This door closes the battery bay in the back of a child's toy robot, and must open only with a tool. The bay's mouth is 74.4 mm wide and 56.4 mm high with 1.5 mm corners; measured from its centre, bosses with M2.5 threads stand 33.3 mm to each side, their faces 1.8 mm below the robot's back, and the screws have a 1.8 mm waist on which a 4.5 mm clip, 0.5 mm thick, must keep them with the door; a recess in each boss's face, 4.8 mm wide and 0.6 mm deep, takes the clip. Four AA cells of up to 14.5 mm lie behind, their surface 2.15 mm below the robot's back, and in a fall they strike the door with about 45 N; 60,000 doors are needed a year.

I make the door a flat ABS plate, injection moulded and sprayed to match the back. It is 1.8 mm thick, so it rests on the bosses with its outside flush, and the fattest cell still has 0.35 mm of air.

Between the screws the door is a beam of 66.6 mm. With 45 N spread over it, the bending moment is 45 × 66.6/8 = 375 N mm, and the stress 375/30 = 12 MPa, well within ABS. No ribs are needed behind, where the cells leave no room for them anyway.

The plate is 73.8 × 55.8 mm, which leaves about 0.3 mm all round for paint and shrinkage. The two holes are 2.7 mm: the M2.5 thread passes, but the 4.5 mm clip on the waist doesn't, so the screws stay with the door. Seven low ribs, 28 mm long and 0.6 mm high, mark the outside.

CAD program (CadQuery, mm):

```python
"""Battery door, drawn in its place on the robot: the centre of the bay's mouth is at x = 0, z = 234.
The robot's back is y = 62.4; +Y points out of the bay and +Z up."""

import cadquery as cq

WALL = 1.8
CORE_DRAFT = 0.6  # degrees, on the plate's edge
SEAM = 0.1  # the plate's edge is set in this far from BOX_W and BOX_H
CELL_Z = 234
BOX_W = 37
BOX_H = 28
BOX_TOP = 62.4
DOOR_SCREWS = [(33.3, CELL_Z), (-33.3, CELL_Z)]
DOOR_SCREW_D = 2.5


def oblong(height, width, r):
    """A rounded rectangle, height along Z and width along X."""
    return cq.Sketch().rect(height, width).vertices().fillet(r).reset()


plate = (
    cq.Workplane("ZX", origin=(0, BOX_TOP - WALL, CELL_Z))
    .placeSketch(oblong(2 * (BOX_H - SEAM), 2 * (BOX_W - SEAM), 1.5 - SEAM))
    .extrude(WALL, taper=CORE_DRAFT)
    .pushPoints([(z - CELL_Z, x) for x, z in DOOR_SCREWS])
    .circle((DOOR_SCREW_D + 0.2) / 2)
    .cutThruAll()
)

ribs = (
    cq.Workplane("ZX", origin=(0, BOX_TOP, CELL_Z))
    .rarray(3, 1, 7, 1)
    .placeSketch(oblong(1.4, 28, 0.6))
    .extrude(0.6, taper=10)
)

result = plate.union(ribs)
```
